- Holds 24 liquid samples while their faint light is read from below.
- It drops into an aluminium block at 28 °C that orbits by 0.5 mm at up to 2,000 rpm.
- Datum: middle of the wells, on the block's top. Block pockets: 3 × 8 at 9 mm pitch, 6.5 mm wide and 4 mm deep; and one of 24.4 × 8 mm, 4 mm deep, at y = 42, for priming the needles.
- A light guide of 4 mm ends 0.5 mm under each round pocket's floor.
- A frame clamps the rim, 1 mm over the block. It leaves x ±13.5 and y −36.5 to 47.5 open.
- Finger scoops in the block begin at y = −36.5 and y = 47.5.
- 300 yearly, one with each instrument.

Light has to leave through the floor, so the plate is clear polystyrene, injection moulded in one piece.

The web is 1 mm thick, which fills the gap under the frame. At 35 × 92 mm it gives the frame a rim of 3.5 to 4.5 mm all round, and its ends hang over the scoops, where a fingertip lifts them.

Each well is a cone, 6.3 mm wide at the web and 5.5 mm at the foot. It slips into its pocket with 0.1 mm a side and stands on the pocket's floor, close to heat and light guide. Inside it tapers down to 4 mm, the guide's width, over a floor of 0.8 mm. The walls are 0.8 mm too, so the part cools evenly. A well holds about 65 µl to the brim.

The priming trough at one end also stops the plate going in the wrong way round. One corner is cut off by 4 mm.

The model, in build123d:

```python
"""Well plate."""

from build123d import *

WELL_PITCH = 9
WELLS = [((i - 1) * WELL_PITCH, (j - 3.5) * WELL_PITCH) for i in range(3) for j in range(8)]
WELL_DEEP, PRIMING_Y, PRIMING_SIZE, WELL_PLATE_SIZE, WELL_PLATE_T = 4, 42, (24, 7.6), (35, 92), 1
CENTRE_MIN = (Align.CENTER, Align.CENTER, Align.MIN)
CENTRE_MAX = (Align.CENTER, Align.CENTER, Align.MAX)
CUT = Mode.SUBTRACT


def on_top(points, z):
    return [Pos(x, y, z) for x, y in points]


def well_rooms():
    """The insides of the 24 wells and of the priming well."""
    with BuildPart() as rooms:
        with Locations(*on_top(WELLS, 0.8 - WELL_DEEP)):
            Cone(2, 2.5, WELL_DEEP + WELL_PLATE_T, align=CENTRE_MIN)
        with BuildSketch(Plane.XY.offset(0.8 - WELL_DEEP)) as floor:
            with Locations((0, PRIMING_Y)):
                RectangleRounded(PRIMING_SIZE[0] - 2.4, PRIMING_SIZE[1] - 2.4, 1)
        extrude(floor.sketch, WELL_DEEP + WELL_PLATE_T, taper=-5)
    return rooms.part


with BuildPart() as plate:
    with BuildSketch() as outline:
        with Locations((0, 5)):
            Rectangle(*WELL_PLATE_SIZE)
        chamfer(outline.vertices().sort_by_distance((-20, -45))[0], 4)
    extrude(amount=WELL_PLATE_T)
    with Locations(*WELLS):
        Cone(2.75, 3.15, WELL_DEEP, align=CENTRE_MAX)
    with BuildSketch() as rim:
        with Locations((0, PRIMING_Y)):
            RectangleRounded(*PRIMING_SIZE, 2.2)
    extrude(rim.sketch, -WELL_DEEP, taper=5)
    add(well_rooms(), mode=CUT)

result = plate.part
```
